Eight pillars hold the roof of a racing quadcopter 35 mm above its deck; design one. At 2,000 craft a year that is 16,000 pieces.

Measured from the deck's upper face, the pillar runs from 0 to 35 mm. Deck and roof are flat sheets, 1.5 mm thick, with a 3.2 mm hole on the pillar's axis. An M3 x 6 button-head screw comes through each hole from outside. Electronics and their ties stand close by, so stay inside a 10 mm circle.

The roof carries a battery and camera. In hard flight a pillar sees about 1 N along its axis. Roll-overs add sideways knocks that nobody has put a figure on. The roof comes off for repairs, so the threads must stand repeated use. Dry outdoor air.

Both screws lie on one axis and the flight load is only about 1 N, so a plain round pillar is enough. It is turned from aluminium 6061-T6, tapped and anodised, which keeps eight of them light. Steel would add weight that the load does not ask for.

The diameter is 5 mm, which leaves 1 mm of wall outside the M3 thread. The screw is 6 mm long and passes through 1.5 mm of sheet, so 4.5 mm enters the pillar. The thread is 6.5 mm deep, so the screw clamps before it runs out of thread. The tap drill goes to 8.5 mm to leave room for the tap's end. The middle 16.5 mm stays solid.

Both ends are alike, so it cannot go in upside down. A 0.3 mm chamfer takes off the sharp rim. With no flats, it has to be gripped on its round while the screws are tightened.

The part in CadQuery (millimetres):

```python
"""Standoff."""

import cadquery as cq

BODY_H = 35
STANDOFF_D, STANDOFF_THREAD, STANDOFF_DRILL, STANDOFF_EDGE = 5, 6.5, 8.5, 0.3
M3 = 3
M3_CORE = 2.5
DRILL_POINT = 0.3  # of the drill's diameter


def turned(profile):
    """The half section (radius, height) of a round piece."""
    return cq.Workplane("XZ").polyline(profile).close()


r, e = STANDOFF_D / 2, STANDOFF_EDGE
bore = [
    (0, STANDOFF_DRILL + DRILL_POINT * M3_CORE),
    (M3_CORE / 2, STANDOFF_DRILL),
    (M3_CORE / 2, STANDOFF_THREAD),
    (M3 / 2, STANDOFF_THREAD),
    (M3 / 2, 0),
]
half = [*bore, (r - e, 0), (r, e)]
section = turned(half + [(x, BODY_H - z) for x, z in reversed(half)])
standoff = section.revolve(360, (0, 0, 0), (0, 1, 0))

result = standoff
```
